Each rear wheel of a small rover is steered by a toy-brick servo, held to its swing arm by an upper and a lower part of this kind. With the servo's output axis as datum, the arm is 9 mm thick and centred 29.8 mm inward. On its top and bottom edge stands a tab 5 mm wide, with a seat 6.1 mm wide and 4 mm deep on each side of it. The servo's case, 24 × 16 mm, is centred 4 mm inward. Its ears are 9.6 mm high, have no upright holes, and end 24 mm inward and 16 mm outward. Up to 9 N comes up from the wheel along the axis. The yearly need is 8,000, for dry indoor use and assembly by hand.

The difficulty is the inner bolt. Between the ear's end and the arm's face there is only 1.3 mm, so no bolt fits there. It goes on the far side of the arm instead, 39 mm from the axis and 4.7 mm beyond the arm's face. That leaves room for a 6 mm sleeve between the plates, which keeps their ends from being drawn together. The outer bolt stands close to the other ear, at 18.3 mm.

The plate is laser-cut from 4 mm MDF, the depth of the arm's seats. A slot of 9.25 × 5.25 mm goes over the arm's tab, and side notches narrow the plate to 17 mm. Two strips 5.9 mm wide are left beside the tab. The wheel's 9 N at 29.8 mm makes 20 N along each plate, or 0.4 MPa in these strips.

A 24.3 × 16.3 mm window lets the case through and bears on the ears. The outer end narrows from 24 to 19 mm.

The model, in FreeCAD:

```python
"""Rear clamp."""

import FreeCAD as App
import Part
from FreeCAD import Vector

PLATE, THIN, THICK = 4, 3, 9
FIT, SNUG = 0.25, 0.15  # play of a tab that a bolt holds, and of what only its seat locates
RUN = 0.1  # gap at each face of a pivot
M3_HOLE = 3.2
TRACK = 169
BRICK = 8
SERVO_L = 3 * BRICK
SERVO_W = 2 * BRICK
SERVO_OFFSET = BRICK / 2  # from the output to the middle of the case
SERVO_BOLT = 22.3  # from the middle of the case
CLAMP_W, CLAMP_OUT, CLAMP_R = 24, 24, 6
REAR_CLAMP_IN, REAR_NECK, REAR_BOLT, REAR_TAB, REAR_LOBE_W, REAR_SHOULDER = -43.5, 17, -39, 5, 19, 17
BODY_W = 68
ROCKER_X = BODY_W / 2 + PLATE + RUN  # inner faces
BOGIE_X = ROCKER_X + THICK + THIN + RUN


def block(x, y, length, width):
    """A box as thick as the plate, centred on (x, y)."""
    return Part.makeBox(length, width, PLATE, Vector(x - length / 2, y - width / 2, 0))


def upright(shape, x_min):
    """The vertical edges of a box from x_min outwards."""
    return [e for e in shape.Edges if e.BoundBox.ZLength > PLATE / 2 and e.CenterOfMass.x > x_min]


def servo_cuts(inner_bolt):
    """The window for the case and the two bolt holes of a clamp."""
    cuts = [block(-SERVO_OFFSET, 0, SERVO_L + 2 * SNUG, SERVO_W + 2 * SNUG)]
    for x in (inner_bolt, SERVO_BOLT - SERVO_OFFSET):
        cuts.append(Part.makeCylinder(M3_HOLE / 2, PLATE, Vector(x, 0, 0)))
    return cuts


link = BOGIE_X + THICK / 2 - TRACK / 2

body = block((REAR_CLAMP_IN + REAR_SHOULDER) / 2, 0, REAR_SHOULDER - REAR_CLAMP_IN, CLAMP_W)
body = body.makeFillet(CLAMP_R, upright(body, REAR_CLAMP_IN - 1))
lobe = block(CLAMP_OUT / 2, 0, CLAMP_OUT, REAR_LOBE_W)
lobe = lobe.makeFillet(CLAMP_R, upright(lobe, CLAMP_OUT / 2))
clamp = body.fuse(lobe).removeSplitter()

for y in (-CLAMP_W / 2, CLAMP_W / 2):
    clamp = clamp.cut(block(link, y, THICK + FIT, CLAMP_W - REAR_NECK))
clamp = clamp.cut(block(link, 0, THICK + FIT, REAR_TAB + FIT))
for tool in servo_cuts(REAR_BOLT):
    clamp = clamp.cut(tool)

result = clamp.removeSplitter()
Part.show(result)
```
